Water at 380 MPa, up to 4 litres a minute, has to pass straight down the middle of a rotary joint between two high-pressure ports that face each other and turn together. The port faces are 248.5 mm apart; each port is the standard 1/4 inch kind, 11.8 mm deep to a 4.3 mm seat with a 60 degree cone, and holds the line by a gland nut over a 1/4-28 left-hand collar. On the way the line runs through a 6.5 mm bore, and 150 are made each year.

Ports and collars fix the outside at 6.35 mm; bore and material are mine to choose. I take high-pressure tube in 316, cold-worked to a yield of 690 MPa or more, and cone and thread both ends. It must never be heated.

The bore is 2.15 mm. The weakest place is under the collar's thread, where about 5.2 mm of outside diameter is left. The wall yields right through at 1.155 × 690 × ln(5.2 / 2.15) = 700 MPa, 1.8 times the working pressure. The bore's surface yields sooner, at 690 / √3 × (1 − (2.15 / 5.2)²) = 330 MPa, which is below the working pressure. So each tube is proof-tested at 520 MPa before it is fitted: that yields the bore once and leaves it in compression, so that 380 MPa does not yield it again.

A wider bore would thin that wall for little gain. At 4 litres a minute the water runs at 18 m/s and loses 0.025 × 274 / 2.15 × 0.5 × 1000 × 18² = 0.5 MPa.

The tips are coned down to 3.2 mm and enter each port by 12.75 mm, which makes the length 274 mm.

The part in CadQuery (millimetres):

```python
"""C tube."""

import math
import cadquery as cq

DRUM_ELBOW_Z = 201.5
TUBE_D = 6.35
TUBE_BORE = 2.15
TUBE_TIP = 3.2
PORT_DEPTH = 11.8
SEAT_D = 4.3
CONE = math.tan(math.radians(30))
TUBE_IN, TUBE_CONE = PORT_DEPTH + (SEAT_D - TUBE_TIP) / 2 / CONE, (TUBE_D - TUBE_TIP) / 2 / CONE
C_COUPLING_Z = 450
C_TUBE_L = C_COUPLING_Z - DRUM_ELBOW_Z + 2 * TUBE_IN


def tube_profile(length):
    return [(TUBE_BORE / 2, 0), (TUBE_TIP / 2, 0), (TUBE_D / 2, TUBE_CONE), (TUBE_D / 2, length - TUBE_CONE), (TUBE_TIP / 2, length), (TUBE_BORE / 2, length)]


profile = tube_profile(C_TUBE_L)

result = cq.Workplane("XZ").polyline(profile).close().revolve(360, (0, 0, 0), (0, 1, 0))
```
